First gear on the motor of a battery toy. Distances are measured down from the motor's mounting face.

- Motor shaft: 2 mm, knurled, ending at 9 mm. The motor's front boss ends at 1.6 mm.
- Driven gear: 30 teeth, module 0.5, 20 degrees, profile shift -0.3, face from 3.4 to 5.6 mm, on an axis 10 mm from the shaft. The ratio is 3:1.
- Another gear passes below and can rise to 10.1 mm.
- Torque up to 1.5 mN m at stall; up to 9,400 rpm.
- Greased, in a closed case. It should run quietly and last the toy's life without care.
- It is pushed on from the shaft's free end, with no other fixing.
- 100,000 a year.

The ratio and the 10 mm centre distance ask for ten teeth of module 0.5. So few teeth would be cut thin at the root, so I shift the profile by +0.3. The driven gear's -0.3 cancels that, and the centre distance stays standard. The root is then 4.05 mm across, which leaves about 1 mm of wall round the shaft.

At stall the tooth force is 1.5/2.5 = 0.6 N, so strength isn't the question; noise and wear are. Acetal runs quietly in grease and moulds to shape, which at this volume beats cutting brass.

The gear is 7 mm long though only 2.2 mm of it meshes. The rest is grip: a 1.97 mm bore pressed on the knurl along its whole length. It sits from 2 to 9 mm, flush with the shaft's end and clear of the gear below. A 0.3 mm chamfer starts the bore on the shaft. The pin gate is on the free end, which touches nothing.

The model, in CadQuery:

```python
"""Pinion. Z = 0 is its free end, 9 mm below the motor's mounting face; Z points up to the motor."""

import math
import cadquery as cq

LEAD_IN = 0.3  # chamfer of shafts and bores
SHAFT_D = 2
KNURL_GRIP = 0.03
MODULE, PRESSURE_ANGLE, SHIFT, BACKLASH = 0.5, 20, 0.3, 0.05  # backlash: off each tooth
PINION_TEETH = 10
PINION_L = 7


def tan(degrees):
    return math.tan(math.radians(degrees))


def polar(radius, degrees):
    angle = math.radians(degrees)
    return radius * math.cos(angle), radius * math.sin(angle)


def tooth_flank(module, count, shift, backlash):
    """Radius and half a tooth's angle at the root, and at the start, middle and end of an involute flank."""
    pitch = module * count / 2
    base, tip, root = pitch * math.cos(math.radians(PRESSURE_ANGLE)), pitch + module * (1 + shift), pitch - module * (1.25 - shift)

    def involute(radius):
        angle = math.acos(base / radius)
        return math.tan(angle) - angle

    thick = module * (math.pi / 2 + 2 * shift * tan(PRESSURE_ANGLE)) - backlash
    return [(r, math.degrees(thick / (2 * pitch) + involute(pitch) - involute(max(r, base)))) for r in (root, base, (base + tip) / 2, tip)]


def gear_outline(count, shift):
    """Involute teeth of MODULE with round roots; the first points along X."""
    (root, _), (base, wide), (mid, half), (tip, narrow) = tooth_flank(MODULE, count, shift, BACKLASH)
    step = 360 / count
    gear = cq.Workplane("XY").moveTo(*polar(base, -wide))
    for middle in (step * k for k in range(count)):
        gear = (
            gear.threePointArc(polar(mid, middle - half), polar(tip, middle - narrow))
            .lineTo(*polar(tip, middle + narrow))
            .threePointArc(polar(mid, middle + half), polar(base, middle + wide))
            .threePointArc(polar(root, middle + step / 2), polar(base, middle + step - wide))
        )
    return gear.close()


pinion = (
    gear_outline(PINION_TEETH, SHIFT)
    .extrude(PINION_L)
    .faces(">Z")
    .workplane(origin=(0, 0, 0))
    .hole(SHAFT_D - KNURL_GRIP)
    .edges(cq.selectors.NearestToPointSelector((0, 0, PINION_L)))
    .chamfer(LEAD_IN)
)

result = pinion
```
